This is the shaft of a 50 W servo motor, 50,000 a year, turning at up to 4500 rpm with 0.48 N m peak, 88 N across its tip and 59 N along it. Behind the mounting face it carries a bearing of 8 mm bore from −0.3 to 6.7 mm, a pressed rotor core of 10 mm bore from 7.7 to 31 mm, and a bearing of 7 mm bore from 34.2 to 41.2 mm; the bearings' inner rings are 12.5 and 11.8 mm across. In front, the customer's side is plain 8 h6 with its tip 25 mm out; behind, a hub of 7 mm bore slides on, leaves room for the shaft as far as 55.5 mm, and is drawn against the rear inner ring by an M3 screw in the shaft's end.

C45 bar is turned with stock on the seats and ground between centres, so all diameters share one axis. Both ends seat a usual 60° centre. The front has a 60° centre hole with a mouth of 2 mm and a 1 mm pilot, 2.5 mm deep in all with the drill's point; the centre's point reaches 1.7 mm in and stays free, where in a plain 90° cone 1 mm deep it would bottom. The thread has a 60° countersink 4 mm across, because on a mere 90° chamfer 0.25 mm deep the centre would rest on the first thread. The countersink takes 0.9 mm of the thread, so the M3 screw, which reaches 5.4 mm in, still holds in 4.5 mm.

The diameters step down from a collar of 11.5 mm, 1 mm wide. The front bearing comes on from the front and stops on it; the core, with 0.03 mm of interference, comes from the rear. A 9.5 mm waist is the rear bearing's shoulder. Both shoulders stay smaller than the inner rings, so they touch nothing that stands still. Undercuts 1 mm wide and 0.2 mm deep let the wheel run out and the parts seat square.

The undercut under the front bearing's rear edge is the most stressed place. The bearing carries 160 N, so the moment there is 88 × 30.7 − 160 × 2.5 = 2300 N mm; on 7.6 mm diameter that makes 53 MPa, low for C45.

The tail is 6.99 mm, an easy slide for the hub, and ends at 55 mm, so the hub seats on the bearing and not on the shaft's end. The M3 thread is 8 mm deep.

CAD program (FreeCAD, mm):

```python
"""Shaft."""

import math
import FreeCAD as App
import Part
from FreeCAD import Vector

PRESS = 0.03  # a pressed shaft is this much over its hole
FLANGE_T = 5
STATOR_L = 29.5
BRACKET_T = 6.5
STATOR_AT = FLANGE_T
BRACKET_AT = STATOR_AT + STATOR_L
COVER_AT = BRACKET_AT + BRACKET_T
PILOT_H = 2.5
FRONT_WALL = 1.2
FRONT_BEARING = (8, 22, 7, 12.5)
REAR_BEARING = (7, 22, 7, 11.8)
WAVE_FITTED = 1  # room for a spring washer in front of the front bearing
WAVE_AT = FRONT_WALL - PILOT_H
FRONT_BEARING_AT = WAVE_AT + WAVE_FITTED
CLAMP_AT = COVER_AT + 0.2  # rear face of the rear bearing, which stands 0.2 proud of its seat
REAR_BEARING_AT = CLAMP_AT - REAR_BEARING[2]
SHAFT_D = 8
SHAFT_OUT = 25
SHAFT_UNDER = 0.005
JOURNAL_OVER = 0.005
SHAFT_END = 55
SHAFT_CHAMFER = 0.5
COLLAR_D = 11.5
ROTOR_SEAT = 10
WAIST_D = 9.5  # the rear bearing's shoulder
UNDERCUT = (1, 0.2)
CENTRE_HOLE = (2, 1, 2.2)  # for a 60 degree centre: mouth, pilot, depth of the pilot from the shaft's tip
END_THREAD = (8, 10, 4)  # M3: tapped, drilled, mouth of the countersink for a 60 degree centre
ROTOR_AT = 7.7
ROTOR_RIM = (22.6, 1.8)
MAGNET_L = 18
BALANCE_T = 3.5
ROTOR_L = ROTOR_RIM[1] + MAGNET_L + BALANCE_T


def lean(length, angle):
    """Length times the tangent of the angle: here, the depth of a drill's point or of a 60 degree cone."""
    return length * math.tan(math.radians(angle))


def half_section(*points):
    """A closed outline to revolve, from (radius, z) corners."""
    corners = [Vector(radius, 0, z) for radius, z in points]
    return Part.Face(Part.makePolygon(corners + corners[:1]))


def shaft_profile():
    """(radius, station) from the tip to the rear end."""
    out, front, rear = (SHAFT_D - SHAFT_UNDER) / 2, (FRONT_BEARING[0] + JOURNAL_OVER) / 2, (REAR_BEARING[0] + JOURNAL_OVER) / 2
    tail, seat, collar, waist = REAR_BEARING[0] / 2 - SHAFT_UNDER, (ROTOR_SEAT + PRESS) / 2, COLLAR_D / 2, WAIST_D / 2
    shoulder, rotor_end, (wide, deep), c = FRONT_BEARING_AT + FRONT_BEARING[2], ROTOR_AT + ROTOR_L, UNDERCUT, SHAFT_CHAMFER
    return [(out - c, -SHAFT_OUT), (out, c - SHAFT_OUT), (out, FRONT_BEARING_AT - 1), (front, FRONT_BEARING_AT - 0.5),
            (front, shoulder - wide), (front - deep, shoulder - wide), (front - deep, shoulder), (collar, shoulder),
            (collar, ROTOR_AT), (seat - deep, ROTOR_AT), (seat - deep, ROTOR_AT + wide), (seat, ROTOR_AT + wide),
            (seat, rotor_end), (waist, rotor_end + 1.5), (waist, REAR_BEARING_AT), (rear - deep, REAR_BEARING_AT),
            (rear - deep, REAR_BEARING_AT + wide), (rear, REAR_BEARING_AT + wide), (rear, CLAMP_AT), (tail, CLAMP_AT + 0.5),
            (tail, SHAFT_END - c), (tail - c, SHAFT_END)]


mouth, pilot, bottom = CENTRE_HOLE
tapped, drilled, sink = END_THREAD
section = half_section((0, bottom + lean(pilot / 2, 31) - SHAFT_OUT), (pilot / 2, bottom - SHAFT_OUT), (pilot / 2, lean((mouth - pilot) / 2, 60) - SHAFT_OUT), (mouth / 2, -SHAFT_OUT),
                       *shaft_profile(), (sink / 2, SHAFT_END), (1.5, SHAFT_END - lean(sink / 2 - 1.5, 60)), (1.5, SHAFT_END - tapped),
                       (1.25, SHAFT_END - tapped), (1.25, SHAFT_END - drilled), (0, SHAFT_END - drilled - lean(1.25, 31)))
shaft = section.revolve(Vector(0, 0, 0), Vector(0, 0, 1), 360)

result = shaft
Part.show(result)
```
